In a robot's elbow, a ball bearing in a fork prong and the seat in the arm's tip must be held 25 mm apart on a common pin.

Datum: the bearing's inner-ring face, z toward the arm.
- Pin: 14.98 mm. It goes in last, so the spacer must already wait on the axis.
- Prong bore: 31.975 mm, as far as z = 7. A circlip 1.2 mm thick lies against the bearing's outer ring; its lugs leave a 22 mm opening.
- At the far end the spacer enters a slot in the arm's back, 20.2 wide and 2 deep. In the left elbow it bears on the slot's floor, in the right one on the inner ring of a second bearing.
- Touch only the inner ring, never the seal or outer ring.
- An M12 nut at 20 N m clamps the stack.

The joint is wiped down with the robot. Make 240 a year.

This is a clamped sleeve, so length and square ends matter. Both come easily from turning. Stainless 303 cuts well and resists the wiping water.

The nut pulls with about 20 / (0.2 × 0.012) = 8.3 kN. The sleeve is 20 mm outside and 15.1 inside. With 0.5 mm lead-ins at the bore's mouths its end faces carry 8,300 / 111 = 75 MPa. At 20 mm it passes the circlip's lugs, bears on the inner ring and enters the arm's slot.

A plain sleeve would drop out of line before the pin arrives. A rim of 31.5 mm diameter therefore sits in the prong's bore and holds the sleeve near the axis, and the lead-ins guide the pin through. The rim runs from 2 to 6 mm, so it clears the circlip by 0.8 mm and stays inside the bore.

The model, in FreeCAD:

```python
"""Elbow spacer."""

import FreeCAD as App
import Part
from FreeCAD import Vector

LEAD_IN = 0.5
ARM_T = 24
SLEEVE_D, SLEEVE_BORE = 20, 15.1
GUIDE_D, GUIDE_W, GUIDE_FROM = 31.5, 4, 2  # a rim that centres the spacer in its prong until the pin is in
NOSE_WAY_DEPTH = 2
FORK_FIXED = 35

ARM_SEAT = ARM_T / 2 - NOSE_WAY_DEPTH  # from the middle of the arm's thickness to the face that the spacer bears on


def half_section(points):
    """The section of a turned piece, from its (diameter, z) corners."""
    corners = [Vector(d / 2, 0, z) for d, z in points]
    return Part.Face(Part.makePolygon(corners + corners[:1]))


def with_bore(points, d, size=LEAD_IN):
    high, low = points[0][1], points[-1][1]
    return [(d, high - size), (d + 2 * size, high), *points, (d + 2 * size, low), (d, low + size)]


def sleeve_profile(length):
    rim = [(SLEEVE_D, GUIDE_FROM + GUIDE_W), (GUIDE_D - 2 * LEAD_IN, GUIDE_FROM + GUIDE_W), (GUIDE_D, GUIDE_FROM + GUIDE_W - LEAD_IN),
           (GUIDE_D, GUIDE_FROM + LEAD_IN), (GUIDE_D - 2 * LEAD_IN, GUIDE_FROM), (SLEEVE_D, GUIDE_FROM)]
    return [(SLEEVE_D, length), *rim, (SLEEVE_D, 0)]


def make_sleeve(length):
    """It stands on its bearing's inner ring."""
    section = half_section(with_bore(sleeve_profile(length), SLEEVE_BORE))
    return section.revolve(Vector(0, 0, 0), Vector(0, 0, 1), 360)


result = make_sleeve(FORK_FIXED - ARM_SEAT)
Part.show(result)
```
